We need the shaft of a soft toy dart; five go with each robot, 300,000 a year. Measure from the tail end.

The dart is pushed tail first into a tube 36 mm long. The tube's bore is 4.9 mm at the muzzle and 4.2 near the breech, and its last 1 mm is a throat of 3.7 mm. When loaded, the tail must stand 3.5 mm out behind the throat, because a striker hits it there and drives it 3.1 mm. That push must free the dart completely. Until then it must not fall out, whichever way the toy is held; the whole dart weighs 1.4 g. The striker's spring gives at most 26 mJ.

At the front, a soft cup is moulded over the shaft from 54 mm onwards. The cup is 16 mm long with a neck of 6.4 mm, and no child may pull it off.

The throat is the only thing to hold on to, so the tail snaps through it. A bead of 4.1 mm sits just behind the 3.7 mm throat. A slot 1 mm wide and 11 mm long splits the tail into two prongs, which each give way by 0.2 mm. I expect about 1.2 N of hold, almost 90 times the dart's weight; that is to be tested. After the striker's 3.1 mm the whole bead is past the throat and the dart is free.

PP bends like this again and again without cracking. Flats narrow the prongs to 2.4 mm, which keeps the snap light.

A 7 mm collar at 39.5 mm meets the muzzle and sets the tail's 3.5 mm. Just behind it the shaft swells to 4.6 mm, to centre the dart in the wider end of the bore.

The front end has a 2.4 mm neck behind a 3.6 mm head. The cup's material flows round it, so shape helps the bond to PP. Shape alone won't keep the cup on, though: in a toy's 90 N pull test the head's 0.6 mm step, 5.7 mm² in all, would bear 16 MPa, more than soft TPE stands. So the cup must be of a TPE grade made to bond to PP; the 64 mm² round the shaft's sides then carry about 1.4 MPa. That pull is to be tested before any dart is sold.

CAD program (build123d, mm):

```python
"""Dart stem."""

import math
from build123d import *

def oblong(x0, x1, y0, y1, *radius):
    return [(x, y, *radius) for x, y in ((x0, y0), (x1, y0), (x1, y1), (x0, y1))]


FLAT = Plane.XY
TOP = 1
BOTTOM = -1
DRUM_Z = 40
DRUM_END = 76
DART_TAIL = 3.5
DART_D, DART_BEAD, DART_FLATS, DART_SLOT, DART_FLARE, DART_COLLAR_D = 3.6, 4.1, 2.4, (1, 11), 4.6, 7
DART_SHANK = 54
DART_STUB = 7


def outline(corners, at, high=0):
    """A closed wire through corners (x, y), or (x, y, radius) where one is rounded."""
    ring, runs = [Vector(c[0], c[1], high) for c in corners], []
    for corner, a, b, c in zip(corners, ring[-1:] + ring, ring, ring[1:] + ring[:1]):
        u, v = (a - b).normalized(), (c - b).normalized()
        half, r = math.radians(u.get_angle(v)) / 2, corner[2] if len(corner) > 2 else 0
        reach = min(r / math.tan(half), 0.49 * (a - b).length, 0.49 * (c - b).length)
        runs.append([b + u * reach, b + (u + v).normalized() * reach * (1 - math.sin(half)) / math.cos(half), b + v * reach] if r else [b])
    edges = []
    for run, after in zip(runs, runs[1:] + runs[:1]):
        edges += [Edge.make_three_point_arc(*run)] if len(run) > 1 else []
        edges.append(Edge.make_line(run[-1], after[0]))
    return at * Wire(edges)


def prism(corners, at, z0, z1):
    return Solid.extrude(Face(outline(corners, at, z0)), at.z_dir * (z1 - z0))


def turned(profile, origin=(0, 0, 0), axis=(0, 0, 1), seam=None):
    """A solid of revolution from corners (radius, height)."""
    seam = Vector(seam) if seam else Plane(origin, z_dir=axis).x_dir
    return Solid.revolve(Face(outline(profile, Plane(origin, seam, seam.cross(Vector(axis))))), 360, Axis(origin, axis))


r, bead, flare, collar, seat = DART_D / 2, DART_BEAD / 2, DART_FLARE / 2, DART_COLLAR_D / 2, DRUM_END - DRUM_Z + DART_TAIL
end, (slot, slot_l) = DART_SHANK + DART_STUB, DART_SLOT
with BuildPart() as part:
    add(turned([(0, 0), (r - 0.4, 0), (r, 0.8), (r, DART_TAIL - 1.6), (bead, DART_TAIL - 0.8), (bead, DART_TAIL - 0.5), (r, DART_TAIL),
                (r, seat - 7), (flare, seat - 4), (flare, seat), (collar, seat), (collar, seat + 1.2), (r, seat + 2.4), (r, DART_SHANK + 1),
                (r - 0.6, DART_SHANK + 1), (r - 0.6, end - 2.5), (r, end - 2.5), (r - 0.3, end), (0, end)], axis=(1, 0, 0), seam=(0, 1, 0)))
    add(prism(oblong(-2, slot_l, -slot / 2, slot / 2, 0.45), FLAT, -3, 3), mode=Mode.SUBTRACT)
    for side in (TOP, BOTTOM):
        add(prism([(-1, side * DART_FLATS / 2), (slot_l, side * DART_FLATS / 2), (slot_l + 3, side * 3), (-1, side * 3)], Plane.XZ, -3, 3),
            mode=Mode.SUBTRACT)

result = part.part
```
